An ultrasonic sensor must look straight ahead from the recessed nose of an outdoor patrol robot, and this part carries it. The sensor's body is 38 mm wide, 20 mm high and 11 mm deep, with 9.5 mm corner radii and a 3 mm lead from the middle of its back. The part stands on a vertical 1.5 mm sheet wall with a 10 mm hole on the sensor's axis; the flat ends 16 mm above that hole and 24 mm outboard of it, and the surround above stands 15 mm ahead of the wall and must not cut the beam. It carries only the light sensor, in rain, sun and washing. Two go on each robot, so 200 a year.

The sensor has to come out of a 15 mm recess, so the boss is 22 mm long and puts its front face 7 mm ahead of the surround above. At 200 a year I print it in PA12, which needs no mould and lets the pocket, lead way and spigot be one piece. Paint protects it from the sun.

The pocket is 38.4 × 20.4 mm and 10 mm deep, which leaves 0.2 mm all round for the bond and lets the sensor's body stand 1 mm proud. With an outside of 44 × 26 mm, the walls are 2.8 mm thick, and the block stays inside the flat of the wall.

A 9.5 mm spigot, 4 mm long, drops into the 10 mm hole. It centres the boss while the adhesive sets, and it reaches past the 1.5 mm sheet, so the lead never touches a cut metal edge. A 6.4 mm bore runs right through for that lead. The broad back face takes the bond.

The model, in build123d:

```python
"""Nose sonar boss. The origin is the middle of its front face, with y up and z the way the sensor looks; the wall is at z = -22."""

import math
from functools import cache
from build123d import *

LEFT = (1, 0, 0)
UP = (0, 0, 1)
BELT_Z = 453
BELT_X = 338
BELT_Y = 196
SKIRT_Z = 396
SKIRT_X = 312
NOSE_Y = -441
NOSE_X = 200
NOSE_Z = 383
NOSE_WING = 63
NOSE_SWEEP = 14
SONAR_X = 343
SONAR_Y = 199
SONAR_Z = 428
SONAR_POCKET = (38, 20, 10)
NOSE_BOSS = 22


def seat(at, way):
    """A place whose z points along way."""
    return Plane(Vector(at), z_dir=Vector(way)).location


def square(dx, dy):
    return [(dx, dy), (-dx, dy), (-dx, -dy), (dx, -dy)]


def outline(points, radius=0):
    """A flat face through the points, its corners rounded by one radius, or by each point's third number."""
    wire = Wire.make_polygon([p[:2] for p in points])
    face = Face(wire)
    face = face if face.normal_at().Z > 0 else Face(Wire.make_polygon([p[:2] for p in reversed(points)]))
    for r in {p[2] if len(p) > 2 else radius for p in points} - {0}:
        spots = [Vector(p[:2]) for p in points if (p[2] if len(p) > 2 else radius) == r]
        face = face.fillet_2d(r, [v for v in face.vertices() if any((Vector(v) - s).length < 1e-6 for s in spots)])
    return face


def slab(points, lo, hi, plane=Plane.XY, radius=0, mode=Mode.ADD):
    """Extrudes that outline on the plane, from lo to hi."""
    extrude(plane.offset(lo) * outline(points, radius), hi - lo, dir=plane.z_dir, mode=mode)


def rod(d, lo, hi, plane=Plane.XY, at=(0, 0), mode=Mode.ADD):
    with Locations(plane.location * Pos(*at, lo)):
        Cylinder(d / 2, hi - lo, align=(Align.CENTER, Align.CENTER, Align.MIN), mode=mode)


def normal_of(facet):
    corners = [Vector(p) for p in facet]
    return sum((a.cross(b) for a, b in zip(corners, corners[1:] + corners[:1])), Vector()).normalized()


def onto(facet, point, way, inward=0):
    """Where the line through point along way meets the facet's plane, or a plane that far inside it."""
    n = normal_of(facet)
    n = n if n.dot(Vector(facet[0]) - Vector(0, 0, BELT_Z)) > 0 else -n
    return tuple(Vector(point) + Vector(way) * (((Vector(facet[0]) - Vector(point)).dot(n) - inward) / Vector(way).dot(n)))


def through(facet, point):
    """A place on the facet, its z square to the sheet and pointing out of the shell."""
    n = normal_of(facet)
    return seat(point, n if n.dot(Vector(facet[0]) - Vector(0, 0, BELT_Z)) > 0 else -n)


SWEEP = math.tan(math.radians(NOSE_SWEEP))
NOSE_TIP = (NOSE_X + NOSE_WING, NOSE_Y - NOSE_WING * SWEEP, NOSE_Z)
BELT_FRONT, BELT_REAR = (BELT_X, -BELT_Y, BELT_Z), (BELT_X, BELT_Y, BELT_Z)
SKIRT_REAR = (SKIRT_X, 393, SKIRT_Z)
SKIRT_FRONT = (SKIRT_X, -98, SKIRT_Z)
ARCH = [onto([NOSE_TIP, SKIRT_FRONT, BELT_FRONT], (0, y, z), LEFT) for y, z in ((-392, 375), (-305, 390))]
HAUNCH = onto([BELT_FRONT, BELT_REAR, SKIRT_REAR], (0, 384, 437), LEFT)
SKIRT = [BELT_FRONT, SKIRT_FRONT, SKIRT_REAR, HAUNCH, BELT_REAR]
CHIN = [NOSE_TIP, *ARCH, SKIRT_FRONT, BELT_FRONT]
SONAR_FRONT, SONAR_REAR = (SONAR_X, -SONAR_Y, SONAR_Z), (SONAR_X, SONAR_Y, SONAR_Z)
SPIGOT_D, SPIGOT_L = 9.5, 4  # locates a boss in the nose and guards its lead


def sensor_pocket(size, radius, length):
    w, h, deep = size
    slab(square(w / 2 + 0.2, h / 2 + 0.2), -deep, 0, radius=radius, mode=Mode.SUBTRACT)
    rod(6.4, -length - SPIGOT_L, 0, mode=Mode.SUBTRACT)


def sits_on(facet, place):
    """Cuts away what lies inside the facet; place is where the piece stands."""
    plane = Plane(place.inverse() * through(facet, facet[0]))
    split(bisect_by=plane, keep=Keep.TOP)


def sensor_seat(at, way):
    """A sensor's place: z the way it looks, y up."""
    return Plane(at, x_dir=Vector(UP).cross(Vector(way)), z_dir=way).location


@cache
def make_sonar_boss(on=None):
    facet, at = {"chin": (CHIN, SONAR_FRONT), "skirt": (SKIRT, SONAR_REAR)}.get(on, (None, None))
    length = 60 if on else NOSE_BOSS
    with BuildPart() as p:
        slab(square(22, 13), -length, 0, radius=12)
        rod(SPIGOT_D, -length - SPIGOT_L, -length)
        sensor_pocket(SONAR_POCKET, 9.6, length)
        if on:
            sits_on(facet, sensor_seat(at, LEFT))
    return p.part


result = make_sonar_boss()
```
